- Sits under the head of an M8 cap screw (head 13 mm across, 8 high) that is tightened into the end of a rack, and keeps the rack from being pulled out of a 4 mm steel cover.
- The rack's end passes through the cover in a hole 16.3 mm round with two flats 11.3 mm apart. The part must reach over those flats.
- Pull: up to 2.6 kN, reversing with each off-centre grip.
- Room: it travels into a blind pocket 20.2 mm across. At the end of travel 11.4 mm lie between the rack's end and the pocket's floor, for this part and the screw head together.
- Greasy, with some grit.
- 1,000 pieces a year.

The screw head alone would catch only 0.85 mm beyond each flat, about 7 mm2 in all, and press on the cover with 350 MPa. A ring of 16 mm diameter bears on 37 mm2 and brings that down to 70 MPa. It still clears the 20.2 mm pocket by 2.1 mm all round.

Room sets the thickness: 11.4 less the 8 mm head leaves 3.4. I take 2.5 mm, which keeps 0.9 mm free at the end of travel.

The bore is 8.4 mm, a close clearance for M8. The ring overhangs the head under a reversing load, so it is 42CrMo4 rather than a soft washer. It is turned from bar and parted off, with 0.3 mm chamfers at one end, then blackened.

CAD program (OpenSCAD, mm):

```openscad
// Rack spacer.

$fn = 96;

SPACER_D = 16;
SPACER_T = 2.5;

inside = 8.4;  // clearance for M8
outside = SPACER_D;
length = SPACER_T;
lead = 0.3;

// A ring with 45 degree lead-ins on its top edges.
module spacer(inside, outside, length, lead) {
    rotate_extrude()
        polygon([
            [inside / 2, 0],
            [outside / 2, 0],
            [outside / 2, length - lead],
            [outside / 2 - lead, length],
            [inside / 2 + lead, length],
            [inside / 2, length - lead]
        ]);
}

spacer(inside, outside, length, lead);
```
